- Joins a wheel's right-angle reducer to the steel swing arm above it, in a warehouse robot.
- Datum: middle of the reducer's top face; x along the wheel's axle, y along the robot.
- Reducer: top face 74 (x) by 76 (y), four M8 threads 13 deep on 54 × 58, two 6 mm dowels at y = ±29 that stand 7 proud.
- Arm: 22 thick, standing along y at x = 0. A tab of it, 30 long, reaches down to 1 mm above the reducer. The arm's lower edge can be set to suit.
- The axle must stay parallel to the arm's pivot.
- Loads: 1.2 kN up at the wheel, 65 mm out along x, and 54 N m of drive torque at the peak.
- 600 a year, indoors.

The reducer has to sit square to a pivot on the far side of a weld, so the pad is welded first and machined afterwards. It is laser-cut from thicker S235 plate. Its underside is then faced to 10 mm, and the dowel holes are reamed in the same relation to the pivot.

The arm's tab drops into a slot of 23.5 × 30.6 mm, which places the pad roughly for welding. The slot leaves 0.75 mm each way across the arm, more than the 0.5 mm round an M8 screw in its 9 mm hole, so a jig set from the pivot's bore must hold the pad by its screw holes while it is welded. Otherwise the screws can miss the reducer's threads once the dowels are in. The tab ends 1 mm short of the reducer, so only the faced surface bears.

The wheel's load gives 1.2 kN × 65 mm = 78 N m, or 1.4 kN on one pair of screws, 54 mm from the other pair, which is light for M8. M8 × 20 screws reach 10 mm into the reducer. The pad is 82 mm long, which leaves 7.5 mm of steel beyond the screw holes. The dowel holes are 7.5 mm deep and stop inside the plate.

The model, in OpenSCAD:

```openscad
// Drive pad. Its underside is faced, and reamed for the reducer's dowels, square to the arm's pivot.

$fn = 96;

eps = 0.01;

SIDES = [-1, 1];
CLEARANCE_8 = 9;

function corners(across, along, about = [0, 0]) =
    [for (i = SIDES, j = SIDES) [about[0] + i * across / 2, about[1] + j * along / 2]];

ARM_T = 22;
ARM_TAB = 30;
DOWEL_D = 6;
DOWEL_DEEP = 7.5;
DRIVE_PAD = [74, 82];
DRIVE_PAD_R = 6;
DRIVE_PAD_T = 10;
DRIVE_PAD_SLOT = [ARM_T + 1.5, ARM_TAB + 0.6];
DRIVE_SCREWS = corners(54, 58);
DRIVE_DOWELS = [[0, -29], [0, 29]];

module pad(size, t, screws, d) {
    linear_extrude(t)
        difference() {
            offset(r = DRIVE_PAD_R)
                square([size[0] - 2 * DRIVE_PAD_R, size[1] - 2 * DRIVE_PAD_R], center = true);
            for (p = screws)
                translate(p) circle(d = d);
        }
}

module drive_pad_blank(t) {
    difference() {
        pad(DRIVE_PAD, t, DRIVE_SCREWS, CLEARANCE_8);
        // takes the arm's tab
        translate([0, 0, -eps])
            linear_extrude(t + 2 * eps)
                square(DRIVE_PAD_SLOT, center = true);
    }
}

difference() {
    drive_pad_blank(DRIVE_PAD_T);
    for (p = DRIVE_DOWELS)
        translate([p[0], p[1], -eps])
            cylinder(d = DOWEL_D, h = DOWEL_DEEP + eps);
}
```
